Design the frame that wraps a door's edge and carries two saw guides and a clamp. Datum: x from the door's near face, y from its edge, z from mid-height.

- Lock guide carrier: axis along x at y = 60.3 or 69.85. Outer face x = -20, 64.8 mm across, narrowing 1 degree a side. Keys above and below, 3.8 wide; wings along y, 15 wide; both 6 deep. Sprung barbs 3.2 wide, crest 33.2 from the axis at x = -1.1.
- Latch ring: 31.4 x 10 mm, grooved, axis x = 22.225, outer end y = -20.3.
- Threaded insert: 12 x 15 mm, head 14 x 1.5, axis y = 17, head face x = 55.5.
- Clamp pad: 71 high, its back reaching x = 54.5. Its screw, at y = 17, is turned through the near wall with a 2.5 mm hex key.
- Spacer hooks: grip a near wall 84 high, 2.5 thick; pip 6.2 mm at y = 17.
- Locator sockets on top: 6 x 2.6, 34 apart, about x = 22.225.

A 54 mm saw also enters from the far side. Clamp force 1,270 N. 30,000 a year.

The clamp tries to open the U: 1,270 N at 18.25 mm from the web's middle is 23 N m. A plain 84 x 2.5 mm web would see 265 MPa, so four ribs run round the outside, 17.5 mm deep on the web.

I mould it in 30% glass-filled nylon 6 round the latch ring and the insert. The insert's head faces the door, so clamping presses it into the wall. Its boss is tied to the inner ribs by a gusset.

The carrier's seat is an oblong, 65.4 mm high at its mouth, which leaves 0.3 mm a side. Two pairs of 4 mm notches set the backsets. Ramps lead the barbs in, and a 55 degree bevel at the inner edge catches them.

The short wall is hollowed to 30 mm radius, 3 mm clear of the saw. A 6.5 mm hole takes the spacer's pip. The wall against the door has no draft, as it is the datum; the short wall takes the draft of both.

The model, in FreeCAD:

```python
"""Body."""

import FreeCAD as App
import Part
from FreeCAD import Vector
from math import radians, tan

BACKSET_SHORT, BACKSET_LONG = 60.3, 69.85
DOOR_THICK = 44.45
LATCH_SAW = 25.4
SAW_PLAY = 0.6
LATCH_X = DOOR_THICK / 2
WALL = 2.5
DRAFT = 1
SLOPE = tan(radians(DRAFT))
EDGE_R = 0.6
ROOT_R = 1
PLAY = 0.3
BODY_H = 84
LONG_WALL, NOSE_END, NOSE_H, LOBE_R = 116, 138.5, 41, 10
SHORT_X, SHORT_OUT, SHORT_WALL, CORNER_R = 54.5, 57.5, 45.5, 2
JAW_COVE, DOOR_COVE, COVE_H = 2.5, 0.5, 80  # round the inside corners of the U
SAW_CLEAR_R = 30  # the large saw passes short wall and pad from the far face
RIB_DEPTH, RIB_OUT, RIB_TIP, RIB_R = 20, 78, 2.8, 15
INNER_RIB_Z, OUTER_RIB_Z = 17.2, 34
RIBS = [(INNER_RIB_Z, 129, 28, 30), (OUTER_RIB_Z, 107.5, 36, DRAFT)]
SEAT_Y, SEAT_SHIFT = (BACKSET_SHORT + BACKSET_LONG) / 2, BACKSET_LONG - BACKSET_SHORT
SEAT_D, COLLAR_D = 65.4, 70.4
RAMP_W, RAMP_L, RAMP_DEPTH = 3.7, 9, 2  # leads each barb of the carrier in
CATCH_DEPTH, CATCH_ANGLE = 1.5, 55  # the barbs snap behind a bevel at the seat's inner edge
CATCH_IN = RIB_DEPTH - CATCH_DEPTH
CATCH_R, CATCH_RISE = SEAT_D / 2 - CATCH_IN * SLOPE, tan(radians(CATCH_ANGLE))
LATCH_BOSS_D = 37
SPINDLE_Y, SPINDLE_BOSS_D, BOSS_OUT = 17, 18.5, 77
GUSSET_T, GUSSET_OUT, GUSSET_R, SPINDLE_HOLE_D = 3.4, 72, 2, 12
KEY_HOLE_D = 6.5
SOCKET_PITCH, SOCKET_W, SOCKET_T, SOCKET_DEPTH = 34, 6, 2.6, 2  # for the fork of a deadbolt locator
PANEL_L, PANEL_W, PANEL_DEPTH = 55, 11.5, 0.2  # shallow recess round the sockets, in the top rib and the web's rim
PANEL_Y, PANEL_FLOOR = PANEL_DEPTH - WALL, OUTER_RIB_Z + RIB_TIP / 2 - PANEL_DEPTH
SOCKET_FLOOR = OUTER_RIB_Z + RIB_TIP / 2 - SOCKET_DEPTH
EJECTOR_L, EJECTOR_W, EJECTOR_DEPTH = 7, 1.5, 0.15  # flat for an ejector blade on the edge of each rib
RING_L = 10
RING_EDGE = 0.3
BUSHING_NECK = (4, 6, 0.6)
BUSHING_SUNK = RING_L - RING_EDGE
BUSHING_D, BUSHING_BORE = 31.4, LATCH_SAW + SAW_PLAY
BUSHING_RELIEF = BUSHING_BORE + 4
KEY_W = 4
KEY_L = 6
WING_W, WING_OUT = 15, 44
INSERT_X, INSERT_D, INSERT_L = 55.5, 12, 15
INSERT_HEAD_D, INSERT_HEAD_H, INSERT_NECK = 14, 1.5, (7, 9.5, 0.3)

X, Y, Z = Vector(1, 0, 0), Vector(0, 1, 0), Vector(0, 0, 1)
TOL = 0.01


def prism(points, vector):
    """A closed polygon, extruded along a vector."""
    return Part.Face(Part.makePolygon(points + points[:1])).extrude(vector)


def parallel(shape, axis):
    """The edges that run along an axis."""
    return [e for e in shape.Edges if abs(e.tangentAt(e.FirstParameter).dot(axis)) > 0.99999]


def furthest(shape, direction):
    """The face that lies furthest in a direction."""
    return max(shape.Faces, key=lambda f: f.CenterOfMass.dot(direction))


def rectangle(length, width):
    """A centred rectangle."""
    x, y = length / 2, width / 2
    return Part.makePolygon([Vector(-x, -y, 0), Vector(x, -y, 0), Vector(x, y, 0), Vector(-x, y, 0), Vector(-x, -y, 0)])


def slot(length, width):
    """A centred slot with round ends, given by its overall length."""
    r = width / 2
    x = length / 2 - r
    a, b, c, d = Vector(-x, -r, 0), Vector(x, -r, 0), Vector(x, r, 0), Vector(-x, r, 0)
    return Part.Wire([
        Part.LineSegment(a, b).toShape(),
        Part.Arc(b, Vector(x + r, 0, 0), c).toShape(),
        Part.LineSegment(c, d).toShape(),
        Part.Arc(d, Vector(-x - r, 0, 0), a).toShape(),
    ])


def lobed_plate(start, length, height, nose_end, nose_height, radius, thickness):
    """Plate for the long wall: square at the web, three lobes at the free end."""
    h, n = height / 2, nose_height / 2
    points = [(start, -h), (length, -h), (length, -n), (nose_end, -n),
              (nose_end, n), (length, n), (length, h), (start, h)]
    plate = prism([Vector(0, y, z) for y, z in points], Vector(-thickness, 0, 0))

    def is_lobe(edge):
        c = edge.CenterOfMass
        return c.y > nose_end - TOL or (c.y > start + TOL and abs(c.z) > h - TOL)

    return plate.makeFillet(radius, [e for e in parallel(plate, X) if is_lobe(e)])


def jaw_plate(start, height, thickness):
    """Block for web and short wall, hollowed to clear the large saw."""
    plate = Part.makeBox(thickness, SHORT_WALL - start, height, Vector(0, start, -height / 2))
    saw = Part.makeCylinder(SAW_CLEAR_R, thickness)
    saw.Placement = across_door(0, BACKSET_SHORT)
    plate = plate.cut(saw)
    return plate.makeFillet(CORNER_R, [e for e in parallel(plate, X) if e.CenterOfMass.y > SHORT_WALL - TOL])


def rib(long_end, short_end, rake):
    """One rib round the outside of the U. It thins toward its edge on all three sides."""
    root = RIB_TIP / 2 + RIB_DEPTH * SLOPE
    inside, lean, run = WALL / 2, RIB_DEPTH * SLOPE, root / SLOPE
    fall = (RIB_OUT - SHORT_OUT + inside) * tan(radians(rake))
    plan = [(-RIB_DEPTH, -RIB_DEPTH), (RIB_OUT, -RIB_DEPTH), (RIB_OUT, short_end - fall), (SHORT_OUT - inside, short_end),
            (SHORT_OUT - inside, -inside), (-inside, -inside), (-inside, long_end), (-RIB_DEPTH, long_end - lean)]
    plate = prism([Vector(x, y, -RIB_TIP) for x, y in plan], Vector(0, 0, 2 * RIB_TIP))
    corners = [e for e in parallel(plate, Z)
               if e.CenterOfMass.x < -RIB_DEPTH + TOL or e.CenterOfMass.x > RIB_OUT - TOL]
    plate = plate.makeFillet(RIB_R, corners)

    def section(width):
        return [(-run, 0), (0, -root), (width, -root), (width + run, 0), (width, root), (0, root)]

    plate = plate.common(
        prism([Vector(x, -NOSE_END, z) for x, z in section(SHORT_OUT - WALL)], Vector(0, 2 * NOSE_END, 0))
    )
    return plate.common(
        prism([Vector(-NOSE_END, y, z) for y, z in section(NOSE_END)], Vector(2 * NOSE_END, 0, 0))
    )


def tapered(outline, length, width, plane, height):
    """An outline drawn out from a plane, narrowing by the draft."""
    narrowing = 2 * height * SLOPE
    top = outline(length - narrowing, width - narrowing)
    top.translate(Vector(0, 0, height))
    solid = Part.makeLoft([outline(length, width), top], True, True)
    solid.Placement = plane
    return solid


def cone(plane, bottom, top, height):
    """A cone standing on a plane, given by its two radii."""
    solid = Part.makeCone(bottom, top, height)
    solid.Placement = plane
    return solid


def across_door(x, y=0, way=1):
    """A plane across the door's thickness, with its first axis along the door."""
    return App.Placement(Vector(x, y, 0), App.Rotation(Y, Vector(0, 0, way), Vector(way, 0, 0), "ZXY"))


def along_latch(y):
    """A plane square to the latch and centred on it, facing out of the web."""
    return App.Placement(Vector(LATCH_X, y, 0), App.Rotation(Z, Vector(-1, 0, 0), Vector(0, -1, 0), "ZXY"))


def blended(body, addition, radius):
    """Two solids joined, with a fillet along the seam where they meet."""
    def on_seam(edge):
        middle = Part.Vertex(edge.valueAt(edge.getParameterByLength(edge.Length / 2)))
        return all(part.distToShape(middle)[0] < 1e-3 for part in (body, addition))

    joined = body.fuse(addition).removeSplitter()
    return joined.makeFillet(radius, [e for e in joined.Edges if not e.Degenerated and on_seam(e)])


def body_walls():
    """Long wall, web and short wall."""
    long_wall = lobed_plate(-WALL, LONG_WALL, BODY_H, NOSE_END, NOSE_H, LOBE_R, WALL)
    walls = jaw_plate(-WALL, BODY_H, SHORT_OUT).fuse(long_wall).removeSplitter()
    # The long wall's inner face is the datum, so the short wall takes the draft of both
    mouth = [(0, 0), (SHORT_X, 0), (SHORT_X + SLOPE * LONG_WALL, LONG_WALL), (0, LONG_WALL)]
    coved = prism([Vector(x, y, -BODY_H) for x, y in mouth], Vector(0, 0, 2 * BODY_H))
    for x, radius in ((0, DOOR_COVE), (SHORT_X, JAW_COVE)):
        corner = [e for e in parallel(coved, Z)
                  if abs(e.CenterOfMass.x - x) < TOL and abs(e.CenterOfMass.y) < TOL]
        coved = coved.makeFillet(radius, corner)
    walls = walls.cut(coved)
    for side in (1, -1):
        square = prism([Vector(x, y, side * COVE_H / 2) for x, y in mouth], Vector(0, 0, side * BODY_H))
        walls = walls.cut(square)
    walls = walls.removeSplitter()
    walls = walls.makeFillet(ROOT_R, parallel(furthest(walls, -Y), Z))
    outer = furthest(walls, -X).Edges + furthest(walls, X).Edges
    return walls.makeFillet(EDGE_R, [e for e in outer if e.CenterOfMass.y > 0])


def body_frame():
    """The four ribs, blended into the collar of the guide seat and the latch boss."""
    reach = RIB_DEPTH - WALL / 2
    collar_d = COLLAR_D + 2 * reach * SLOPE
    frame = tapered(slot, SEAT_SHIFT + collar_d, collar_d, across_door(-WALL / 2, SEAT_Y, -1), reach)
    for z, *ends in RIBS:
        for side in (1, -1):
            frame = frame.fuse(rib(*ends).translated(Vector(0, 0, side * z)))
    frame = frame.fuse(cone(along_latch(-WALL / 2), LATCH_BOSS_D / 2 + reach * SLOPE, LATCH_BOSS_D / 2, reach))
    frame = frame.removeSplitter()
    # Only the corners between the ribs and the collar or boss are as long as the reach
    frame = frame.makeFillet(ROOT_R, [e for e in frame.Edges if abs(e.Length - reach) < 0.1])

    def is_rib_corner(face):
        box = face.BoundBox
        return isinstance(face.Surface, Part.Cylinder) and min(box.XLength, box.YLength) > RIB_R / 3

    rims = [e for f in frame.Faces if is_rib_corner(f) for e in f.Edges if e.Length > RIB_R]
    return frame.makeFillet(EDGE_R, rims)


def spindle_boss():
    """Carries the insert, and is blended into a gusset that ties it to the inner ribs"""
    start = SHORT_OUT - WALL / 2
    length = BOSS_OUT - start
    gusset = tapered(rectangle, GUSSET_T, 2 * INNER_RIB_Z, across_door(start, SPINDLE_Y), GUSSET_OUT - start)
    gusset = gusset.makeFillet(EDGE_R, parallel(furthest(gusset, X), Z))
    post = cone(across_door(start, SPINDLE_Y), SPINDLE_BOSS_D / 2 + length * SLOPE, SPINDLE_BOSS_D / 2, length)
    boss = blended(gusset, post, GUSSET_R)
    return boss.makeFillet(EDGE_R, furthest(boss, X).Edges)


def catch_grooves():
    """The bevels for the carrier's barbs run out along the wall's inner face, so that the mould's slide can leave them"""
    points = [(0, CATCH_R - CATCH_DEPTH), (0, CATCH_R + CATCH_DEPTH * CATCH_RISE), (-CATCH_DEPTH, CATCH_R)]
    groove = prism([Vector(x, BACKSET_SHORT - KEY_W, z) for x, z in points], Vector(0, LONG_WALL, 0))
    return groove.fuse(groove.mirror(Vector(0, 0, 0), Z))


def necked(plane, outside, length, neck):
    """The outside of a ring or insert, without its knurl. Its back lies on the plane."""
    start, end, depth = neck
    base = Vector(0, 0, start)
    groove = Part.makeCylinder(outside, end - start, base).cut(
        Part.makeCylinder(outside / 2 - depth, end - start, base)
    )
    solid = Part.makeCylinder(outside / 2, length).cut(groove)
    solid.Placement = plane
    return solid


body = blended(body_walls(), body_frame(), EDGE_R)
body = blended(body, spindle_boss(), EDGE_R)

# The insert is moulded in from the door's side, and the clamp presses its head into the wall
body = body.cut(necked(across_door(INSERT_X, SPINDLE_Y), INSERT_D, INSERT_L, INSERT_NECK))
body = body.cut(
    Part.makeCylinder(INSERT_HEAD_D / 2, WALL + INSERT_HEAD_H, Vector(INSERT_X - WALL, SPINDLE_Y, 0), X)
)
body = body.cut(
    cone(across_door(INSERT_X + INSERT_L, SPINDLE_Y), SPINDLE_HOLE_D / 2, SPINDLE_HOLE_D / 2 + INSERT_L * SLOPE, INSERT_L)
)

# Oblong seat, with a pair of notches for each backset and a recess for each wing
body = body.cut(tapered(slot, SEAT_SHIFT + SEAT_D, SEAT_D, across_door(-RIB_DEPTH, SEAT_Y), RIB_DEPTH + WALL))
mouth, lean = SEAT_D / 2 + RAMP_DEPTH, RAMP_DEPTH / RAMP_L + SLOPE
for backset in (BACKSET_SHORT, BACKSET_LONG):
    body = body.cut(tapered(rectangle, KEY_W, BODY_H, across_door(-RIB_DEPTH, backset), KEY_L))
    points = [(-RIB_DEPTH, -mouth), (0, lean * RIB_DEPTH - mouth), (0, mouth - lean * RIB_DEPTH), (-RIB_DEPTH, mouth)]
    ramps = prism([Vector(x, backset - RAMP_W / 2, z) for x, z in points], Vector(0, RAMP_W, 0))
    body = body.cut(ramps)
body = body.cut(tapered(rectangle, 2 * WING_OUT, WING_W + 2 * PLAY, across_door(-RIB_DEPTH, SEAT_Y), KEY_L))
body = body.cut(catch_grooves())

# Bed of the latch bushing, and the relieved bore behind it
behind = RIB_DEPTH - BUSHING_SUNK
bushing = necked(along_latch(-behind), BUSHING_D, RING_L, BUSHING_NECK)
bushing = bushing.makeChamfer(RING_EDGE, furthest(bushing, -Y).Edges + furthest(bushing, Y).Edges)
body = body.cut(bushing)
body = body.cut(cone(along_latch(0), BUSHING_RELIEF / 2 + behind * SLOPE, BUSHING_RELIEF / 2, behind))

# Hole for the pad screw's key and the spacer's pip
body = body.cut(Part.makeCylinder(KEY_HOLE_D / 2, WALL, Vector(-WALL, SPINDLE_Y, 0), X))

# Recessed panel and locator sockets in the top rib
panel_h = BODY_H / 2 - PANEL_FLOOR
flare = 2 * panel_h * SLOPE
panel_floor = rectangle(PANEL_L, PANEL_W)
panel_rim = rectangle(PANEL_L + flare, PANEL_W + flare)
panel_rim.translate(Vector(0, 0, panel_h))
panel = Part.makeLoft([panel_floor, panel_rim], True, True)
panel.translate(Vector(PANEL_L / 2, PANEL_Y - PANEL_W / 2, PANEL_FLOOR))
body = body.cut(panel)
for side in (1, -1):
    corner = Vector(LATCH_X + side * SOCKET_PITCH / 2 - SOCKET_W / 2, PANEL_Y - SOCKET_T, SOCKET_FLOOR)
    body = body.cut(Part.makeBox(SOCKET_W, SOCKET_T, SOCKET_DEPTH, corner))
for z, *_ in RIBS:
    for side in (1, -1):
        corner = Vector(-RIB_DEPTH - EJECTOR_DEPTH, -EJECTOR_L / 2, side * z - EJECTOR_W / 2)
        body = body.cut(Part.makeBox(2 * EJECTOR_DEPTH, EJECTOR_L, EJECTOR_W, corner))

result = body.removeSplitter()
Part.show(result)
```
